- Upper plate of a small teaching robot: it ties two gearboxes together and carries the control board.
- Datum: x forward, y left from the middle of the wheel axis.
- Gearboxes below, x −38.5 to 13, y to ±35: tapping screws 2.9 × 9.5 from above at (−30, ±5.2) and (4, ±5.2).
- Board above, 51 × 71, centred at x −13.5, on 4 mm spacers: 2.2 × 10 screws at (−35.5, ±23) and (8.5, ±23). It covers the gearbox screws.
- Ten leads of 1.2 mm rise from below, just ahead of the board.
- A battery lid screw at (38.2, 28.4), head 4.2, must be reachable from above. Cells lift out ahead of x 46.
- Wheels start at y ±45.5.
- Load: the robot may be lifted by this plate, 4.6 N.
- Mass at most 45 g; 2,000 a year; indoors.

Routed 6 mm PVC gives the board screws 4.4 mm of thread and needs no mould.

The plate is 92.5 × 77 mm. Its front edge is an arc of 75 mm radius that reaches x = 40.5 in the middle but only about 35 beside the lid screw. Screwdriver and cells therefore pass in front of it.

A full plate would weigh about 53 g. A tray 4.4 mm deep, under the board and out of sight, takes out some 13 g. It leaves full thickness round the four gearbox screws and at the board's corners.

The gearbox screws lie under the board, so their heads sink into seats 6.2 mm wide and 2.6 mm deep. That leaves 3.4 mm of sheet under each head and 6.1 mm of screw for the gearbox.

The leads share one slot, 40 × 6.5 mm, centred at x = 25.5. Its length lets them lie side by side.

The model, in CadQuery:

```python
"""Deck."""

from math import sqrt
import cadquery as cq

RIGHT, LEFT = -1, 1
SIDES = (RIGHT, LEFT)

SHEET = 6
SMALL_PILOT = 1.7
LARGE_CLEAR = 3.2
SINK_D, SINK_DEPTH = 6.2, 2.6  # seats for the heads of the gearbox screws
END_R = 75
POCKET_R = 3.3
SCREW_PAD = 10
TRAY_DEPTH, TRAY_ARMS = 4.4, ((47, 37), (36, 60))  # under the board
DECK_REAR, DECK_FRONT, DECK_W, DECK_CORNER_R = -52, 40.5, 77, 9
CABLE_SLOT_X, CABLE_SLOT_L, CABLE_SLOT_W = 25.5, 40, 6.5
GEARBOX_Y = 35
GEARBOX_DEPTH = 34.7
FOOT_HOLE_Z = 4.9
DECK_FOOT_XS = (-30, 4)
FRAME_FOOT_Y = GEARBOX_Y - GEARBOX_DEPTH + FOOT_HOLE_Z
BOARD_X = -13.5
BOARD_HOLES = [(x, y) for x in (-22, 22) for y in (-23, 23)]
DECK_SCREWS = [(x, side * FRAME_FOOT_Y) for side in SIDES for x in DECK_FOOT_XS]
BOARD_SCREWS = [(BOARD_X + x, y) for x, y in BOARD_HOLES]


def deck_tray():
    """The pocket under the board: the deck's screws keep their pads."""
    floor = cq.Workplane("XY", origin=(0, 0, SHEET - TRAY_DEPTH))
    tray = floor
    for length, width in TRAY_ARMS:
        tray = tray.union(floor.center(BOARD_X, 0).rect(length, width).extrude(TRAY_DEPTH))
    for x in DECK_FOOT_XS:
        pad_x = x + (SCREW_PAD if x > BOARD_X else -SCREW_PAD) / 2
        pad = floor.center(pad_x, 0).rect(2 * SCREW_PAD, 2 * FRAME_FOOT_Y + SCREW_PAD).extrude(TRAY_DEPTH)
        tray = tray.cut(pad)
    # The corners of pockets that a cutter leaves round.
    return tray.edges("|Z and (<X or >X or <Y or >Y)").fillet(POCKET_R)


end_rise = END_R - sqrt(END_R**2 - (DECK_W / 2) ** 2)
rear_x, front_x = DECK_REAR + end_rise, DECK_FRONT - end_rise

deck = (
    cq.Workplane("XY")
    .moveTo(rear_x, -DECK_W / 2)
    .lineTo(front_x, -DECK_W / 2)
    .threePointArc((DECK_FRONT, 0), (front_x, DECK_W / 2))
    .lineTo(rear_x, DECK_W / 2)
    .threePointArc((DECK_REAR, 0), (rear_x, -DECK_W / 2))
    .close()
    .extrude(SHEET)
    .edges("|Z")
    .fillet(DECK_CORNER_R)
    .cut(deck_tray())
)

result = (
    deck.faces(">Z")
    .workplane(origin=(0, 0, SHEET))
    .pushPoints([(CABLE_SLOT_X, 0)])
    .slot2D(CABLE_SLOT_L, CABLE_SLOT_W, 90)
    .cutThruAll()
    .pushPoints(DECK_SCREWS)
    .cboreHole(LARGE_CLEAR, SINK_D, SINK_DEPTH)
    .pushPoints(BOARD_SCREWS)
    .hole(SMALL_PILOT)
)
```
